An electrician works a breaker's drive by hand through this front, and reads its state there. The cabinet is 420 wide; x is from its left, y back from the front face, z up. The frame, at y 20, has M6 threads at x 16 and 404, z 1274, and slots 21 × 2.5 at x 70 and 350, from z 784. A door begins at z 1286. Flags move from y 8 back.

At x/z:
- lever sockets 45/860, 240/954, 240/837: guards with 40 mm barrels, pegs 24 above and below
- buttons 162/976, 162/926: 30 mm barrels, pegs 19.5 above and below
- viewing ports, 48 mm, closed by a pane glued behind them: x 78, 210, 342, z 1136
- flag marks 16, 12 and 12 wide: 222/1073, 325/896, 145/851

Add two indicators, cut-out 92 × 44, front 100 × 50. The front must be earthed and come off for service. 600 a year, indoors, IP3X.

The positions follow the drive behind, so what is left to design is how the panel holds, comes off and earths. It is a 1.5 mm DC01 pan, 412 × 476, laser-cut, folded and powder coated.

Two tongues on the lower edge, 20 wide, reach 8 into the frame's slots and carry the bottom. Two tabs at the top take the M6 bolts. The pan stops at z 1260 and the tabs rise to 1283, so both bolts are reached from the front with the door shut. The sheet stays bare there, and the bolts earth it.

Guard holes are 40.5 and 30.5, half a millimetre over their barrels. With each go two 4 mm holes for its pegs, which stop a guard from turning when someone twists its padlock.

The flag openings are 24 round, 18 round and 19 × 9, each larger than its mark. Without panes, a finger passes the largest and reaches the breaker's flag, which springs throw 6.5 behind the sheet, and none of the three keeps out the 2.5 mm wire of IP3X. So each is closed by a clear polycarbonate pane, 1 thick and 5 larger all round, glued behind it after coating: 34 round, 28 round and 29 × 19. With half a millimetre of glue, the flags still clear the panes by 5. Like the ports' pane, these are pieces of their own, and the program builds only the sheet. The indicators go side by side at z 1205, above the ports. At 108 pitch their fronts stand 8 apart.

CAD program (CadQuery, mm):

```python
"""Breaker fascia."""

import cadquery as cq

WIDTH = 420
MID = WIDTH / 2
SKIN = 1.5
PAN = 20
POST_X = 16  # line of the M6 bolts, in from each side of the cabinet
GAP = 4  # from the cabinet's side to this front
FASCIA_Z = (784, 1260)
FASCIA_BOLT_Z, TONGUES_X = 1274, (70, 350)
INDICATOR_CUT = (92, 44)
CHARGE_FLAG_CUT = (19, 9)
VOLTAGE_AT, FAULT_AT = (156, 1205), (264, 1205)
PORT_Z, PORT_HOLE = 1136, 48
BREAKER_FLAG, ISOLATOR_FLAG, CHARGE_FLAG = (222, 1073), (325, 896), (145, 851)  # a clear pane is glued behind each opening
TRIP_AT = (162, 976)
CLOSE_AT = (162, 926)
CHARGE_AT, ISOLATE_AT, EARTH_AT = (45, 860), (240, 954), (240, 837)
SOCKETS = {"charging": CHARGE_AT, "isolating": ISOLATE_AT, "earthing": EARTH_AT}
BARREL_PLAY = 0.5
SOCKET_GUARD = 57
BUTTON_GUARD = 48
SOCKET_BARREL = 40
BUTTON_BARREL = 30
GUARD_PEG, GUARD_PEG_IN = 4, 4.5  # so far in from the rim
POLES_X = (MID - 132, MID, MID + 132)


def both(x, width=WIDTH):
    return x, width - x


def pan(sides, ends, top=PAN):
    """A front sheet with its four edges folded back."""
    (x0, x1), (z0, z1) = sides, ends
    upright = (
        cq.Workplane("XY", origin=(0, 0, z0 + 2 * SKIN))
        .polyline([
            (x0, PAN), (x0, 0), (x1, 0), (x1, PAN),
            (x1 - SKIN, PAN), (x1 - SKIN, SKIN), (x0 + SKIN, SKIN), (x0 + SKIN, PAN),
        ])
        .close()
        .extrude(z1 - z0 - 4 * SKIN)
        .edges("|Z").edges(">>Y[1]").fillet(SKIN)
        .edges("|Z").edges("<Y").fillet(2 * SKIN)
    )
    across = (
        cq.Workplane("YZ", origin=(x0 + 2 * SKIN, 0, 0))
        .polyline([
            (PAN, z0), (0, z0), (0, z1), (top, z1),
            (top, z1 - SKIN), (SKIN, z1 - SKIN), (SKIN, z0 + SKIN), (PAN, z0 + SKIN),
        ])
        .close()
        .extrude(x1 - x0 - 4 * SKIN)
        .edges("|X").edges(">>Y[1]").fillet(SKIN)
        .edges("|X").edges("<Y").fillet(2 * SKIN)
    )
    return upright.union(across)


def bolt_tab(x):
    level, end = FASCIA_Z[1], FASCIA_BOLT_Z + 9
    return (
        cq.Workplane("YZ", origin=(x - 9, 0, 0))
        .polyline([
            (10, level - SKIN), (PAN, level - SKIN), (PAN, end),
            (PAN - SKIN, end), (PAN - SKIN, level), (10, level),
        ])
        .close()
        .extrude(18)
        .edges("|X").edges(">>Y[-2]").edges("<Z").fillet(SKIN)
        .edges("|X").edges(">Y").edges("<Z").fillet(2 * SKIN)
    )


def guard_pegs(outside, at=(0, 0)):
    return [(at[0], at[1] + side * (outside / 2 - GUARD_PEG_IN)) for side in (-1, 1)]


def guard_holes(body, outside, barrel, *centres):
    return (
        body.pushPoints(centres).circle((barrel + BARREL_PLAY) / 2).cutBlind(-SKIN)
        .pushPoints([peg for at in centres for peg in guard_pegs(outside, at)])
        .circle(GUARD_PEG / 2).cutBlind(-SKIN)
    )


fascia = pan(both(GAP), FASCIA_Z, top=PAN - 5)
for x in both(POST_X):
    fascia = fascia.union(bolt_tab(x))

tongues = (
    cq.Workplane("XY", origin=(0, 0, FASCIA_Z[0]))
    .pushPoints([(x, PAN) for x in TONGUES_X])
    .rect(20, 16)
    .extrude(SKIN)
)
fascia = fascia.union(tongues)

bolt_holes = (
    cq.Workplane("XZ", origin=(0, PAN - SKIN, 0))
    .pushPoints([(x, FASCIA_BOLT_Z) for x in both(POST_X)])
    .circle(6.6 / 2)
    .extrude(-SKIN)
)
fascia = fascia.cut(bolt_holes)

fascia = (
    fascia.copyWorkplane(cq.Workplane("XZ"))
    .pushPoints([VOLTAGE_AT, FAULT_AT]).rect(*INDICATOR_CUT).cutBlind(-SKIN)
    .pushPoints([(x, PORT_Z) for x in POLES_X]).circle(PORT_HOLE / 2).cutBlind(-SKIN)
    .pushPoints([BREAKER_FLAG]).circle(24 / 2).cutBlind(-SKIN)
    .pushPoints([ISOLATOR_FLAG]).circle(18 / 2).cutBlind(-SKIN)
    .pushPoints([CHARGE_FLAG]).rect(*CHARGE_FLAG_CUT).cutBlind(-SKIN)
)
fascia = guard_holes(fascia, SOCKET_GUARD, SOCKET_BARREL, *SOCKETS.values())
fascia = guard_holes(fascia, BUTTON_GUARD, BUTTON_BARREL, TRIP_AT, CLOSE_AT)

result = fascia
```
